- Two battery leads leave a drone's electronics bay sideways through the wall of its bottom cover. This piece seals them there and takes their pull.
- Leads: 6 AWG, silicone-insulated, each in a braided sleeve from its lug to the battery socket, side by side at 15 mm centres, 71 A in hover. They are threaded through before they get their lugs.
- Wall: 2 mm thick. Its notch is open at the rim, 29 mm wide there and 27 mm at the bottom, 10.5 mm deep. Lead axes lie 5.2 mm below the rim.
- The cover is pushed on over the finished leads, and its rim closes against a foam gasket.
- Spray mist and rinsing water outside; warm leads inside.
- 4,000 a year.

The piece has to stay on its leads while the cover comes and goes, so it is a plug that the notch slides over. Liquid silicone suits it: it stays soft, bears warm leads and moulds the whole shape at once.

The waist copies the notch's taper but is 0.4 mm wider on each side. As the cover goes up, the notch wedges the waist inward, and the two 8 mm bores close on the leads. That makes the seal and the grip without a separate clamp.

The bores are sized for common 6 AWG silicone lead, which is about 8.5 mm over its insulation. It would stretch a 7 mm bore by 1.5 mm and swell the waist by some 0.5 mm above and below, where the gasket has a gap of only 1 mm. With 8 mm the swelling is about 0.2 mm, and 1.2 mm of silicone is moulded above each bore. The leads' designer is asked to begin the braided sleeves outside the outer flange instead of at the lugs, as water would creep along their strands through the bores and into the bay.

A flange 2 mm thick on each face of the wall overlaps the notch by 1.3 mm a side, and stops the grommet when a lead is pulled either way. The top is moulded flush with the cover's rim, so the foam gasket runs across it with no step but the slight swelling over the leads, which the foam takes up. The bores are closed rings with no slit that could leak, since the leads are threaded before their lugs go on.

The model, in CadQuery:

```python
"""Cover grommet. Origin midway between the lead axes, in the middle of the wall; x runs along the leads, and z up to the rim at 5.2."""

import math
import cadquery as cq

FINE_DRAFT = 0.6
BODY_BOTTOM = -36
MAIN_LEAD_Y = 7.5
GASKET_GAP = 1
COVER_FLOOR = -49.5
COVER_WALL = 2
COVER_RIM = BODY_BOTTOM - GASKET_GAP
NOTCH_Z = -42.2
MAIN_NOTCH = 29
MAIN_BORE = 8  # closes on 6 AWG silicone lead, about 8.5 over its insulation


def tan(degrees):
    return math.tan(math.radians(degrees))


def peg(d, tip, root, at, way, draft=FINE_DRAFT):
    """A round boss or core pin, d across at its tip and wider toward its root."""
    length = root - tip
    start = cq.Vector(*at) + cq.Vector(*way) * tip
    return cq.Solid.makeCone(d / 2, d / 2 + length * tan(draft), length, start, cq.Vector(*way))


def notch(width):
    """A tapered gap in the cover's wall, from the rim to the floor."""
    top, floor = COVER_RIM - NOTCH_Z, COVER_FLOOR + COVER_WALL - NOTCH_Z
    return [(-width / 2, top), (1 - width / 2, floor), (width / 2 - 1, floor), (width / 2, top)]


width = MAIN_NOTCH
bore = MAIN_BORE
places = (-MAIN_LEAD_Y, MAIN_LEAD_Y)


def section(x, more):
    points = [(y + math.copysign(more, y), z) for y, z in notch(width)]
    return cq.Workplane("YZ", origin=(x, 0, 0)).polyline(points).close()


grommet = section(0, 0.4).extrude(COVER_WALL / 2, both=True)
for way in (-1, 1):
    grommet = grommet.union(section(way * COVER_WALL / 2, 1.3).extrude(way * 2))
for y in places:
    grommet = grommet.cut(
        peg(bore, -COVER_WALL / 2 - 2, COVER_WALL / 2 + 2, at=(0, y, 0), way=(1, 0, 0))
    )

result = grommet
```
